- Joins a small gear motor to the drive wheel of a tracked robot, and carries that wheel.
- Datum: the motor's front face, along its shaft.
- Motor shaft: 3 mm, D-shaped, 2.5 mm over the flat, 10 mm long. Round it a fixed boss, 4 mm across, stands 0.8 mm off the face.
- Wheel: two 3 mm acrylic discs. The inner one, 7 to 10 mm from the face, has a 12.3 mm hexagon hole. The outer one begins at 30 mm and has a 4.2 mm hole for an M4 x 8 screw.
- Room: the wheel's own spacers leave a radius of 7.8 mm round the axis.
- Torque: 0.2 N m at stall, both ways. The wheel also carries about 2 N of weight and up to 10 N of track pull.
- Pupils fit and remove it with a hexagon key.
- 6,000 a year.

The inner disc asks for a hexagon, so I start from 12 mm brass hexagon bar. The drive flats are then there already, and the rest is sawing, turning from both ends and cross-drilling.

The piece is 29 mm long, from 1 mm off the motor's face to the outer disc. A bore 11 mm deep takes 9 mm of the shaft. Two opposed M4 set screws, 3 mm from the end, hold it, one of them on the flat. That end is turned to 11 mm diameter: a 4 mm screw standing on the round of the 3 mm shaft then ends flush.

The hexagon is left from 5.8 to 12 mm along, with bevelled corners, and the inner disc sits on it. Beyond it a 9 mm stem runs on to the outer disc, which an M4 screw clamps against its end. The thread is 8 mm deep and the screw uses 5. Solid brass remains between thread and shaft bore.

CAD program (CadQuery, mm):

```python
"""Coupling. Along z from the coupling's end at the motor, 1 mm off the motor's face: 3 mm bore for the D shaft, two M4 set screws, a hexagon for the inner disc, and M4 in the stem's end for the outer one."""

import math
import cadquery as cq

TRACK_X = 50
WHEEL_GAP = 20
SHAFT_D = 3
COUPLING_X, COUPLING_AF, COUPLING_D, COUPLING_ROUND, COUPLING_HEX_END, COUPLING_STEM_D = 31, 12, 11, 5.8, 12, 9
COUPLING_L = TRACK_X + WHEEL_GAP / 2 - COUPLING_X
COUPLING_BORE_L, COUPLING_TAP_L, COUPLING_SET_AT, COUPLING_EDGE = 11, 8, 3, 0.4

r, stem, corner, e = COUPLING_D / 2, COUPLING_STEM_D / 2, COUPLING_AF / math.sqrt(3), COUPLING_EDGE

profile = (
    cq.Workplane("XZ")
    .polyline([(0, 0), (r - e, 0), (r, e), (r, COUPLING_ROUND), (corner - 1, COUPLING_ROUND), (corner + 0.2, COUPLING_ROUND + 1.2),
               (corner + 0.2, COUPLING_HEX_END - 1.2), (corner - 1, COUPLING_HEX_END), (stem, COUPLING_HEX_END), (stem, COUPLING_L - e), (stem - e, COUPLING_L),
               (0, COUPLING_L)])
    .close()
    .revolve(360, (0, 0, 0), (0, 1, 0))
)
set_screws = cq.Workplane("XZ").center(0, COUPLING_SET_AT).circle(2).extrude(COUPLING_D, both=True)

coupling = (
    cq.Workplane("XY")
    .polygon(6, 2 * corner)
    .extrude(COUPLING_L)
    .intersect(profile)
    .faces("<Z").workplane()
    .cskHole(SHAFT_D + 0.02, SHAFT_D + 2 * e, 90, depth=COUPLING_BORE_L)
    .faces(">Z").workplane()
    .cboreHole(3.3, 4, COUPLING_TAP_L, depth=COUPLING_TAP_L + 2.5)
    .cut(set_screws)
)

result = coupling
```
